Job: close the foot of an engine bay and hold the lower edge of its removable hood, which is opened for the daily checks.

- The bay is 515 mm long, from its open end (x = 0) to the outer face of a bulkhead (x = 515). The sill is welded to the bulkhead's edge and to the steel floor, z = 0.
- The hood is 2 mm sheet, and its lower edge hangs at z = 40. It lies flat against the sill's outer face.
- Three M5 wing screws, 6 mm long under the head, hold it at x = 45, 255 and 465, z = 70. They are turned by hand every day, with no loose nuts behind.
- Above z = 130 the bay must stay open for service.
- Engine shake, oil, dust and wash water. It carries only the hood.
- Quantity: 25 a year.

This is a flat strip that has to offer three durable threads and a face for the hood. I laser-cut it from 5 mm S355, 515 × 100 mm, and weld it in with the chassis.

The thickness comes from the screws. After the 2 mm hood, a 6 mm wing screw has 4 mm left, and all of that engages in a 5 mm plate: five turns of M5. So the threads are cut straight into the plate, and no weld nuts are needed.

The height of 100 mm lets the hood overlap the sill by 60 mm, which keeps splashes out, and leaves 30 mm above the screw line. It ends below the service opening. No fold is needed, since the floor weld stiffens the lower edge.

CAD program (CadQuery, mm):

```python
"""Engine sill, drawn flat about its middle: the bay's open end is at X = -257.5, the floor at Y = -50, and the hood lies against the face Z = 0.
The constants count from the machine's middle and the ground."""

import cadquery as cq

CROSS_TUBE = 120
CROSS_Z = 165
BEARER_H = 180
FLOOR_T = 10
FLOOR_LOW = CROSS_Z + CROSS_TUBE + BEARER_H
FLOOR_Z = FLOOR_LOW + FLOOR_T
WALL_T = 5
BODY_X = 965
BAY_LEFT = -450
HOOD_SCREWS = [(x, 545) for x in (-920, -710, -500)] + [(x, 1240) for x in (-880, -660)]  # wing screws, for the daily checks

width, middle = BODY_X + BAY_LEFT, (BAY_LEFT - BODY_X) / 2

result = (
    cq.Workplane("XY")
    .rect(width, 100)
    .pushPoints([(x - middle, z - FLOOR_Z - 50) for x, z in HOOD_SCREWS[:3]])
    .circle(5 / 2)
    .extrude(WALL_T)
)
```
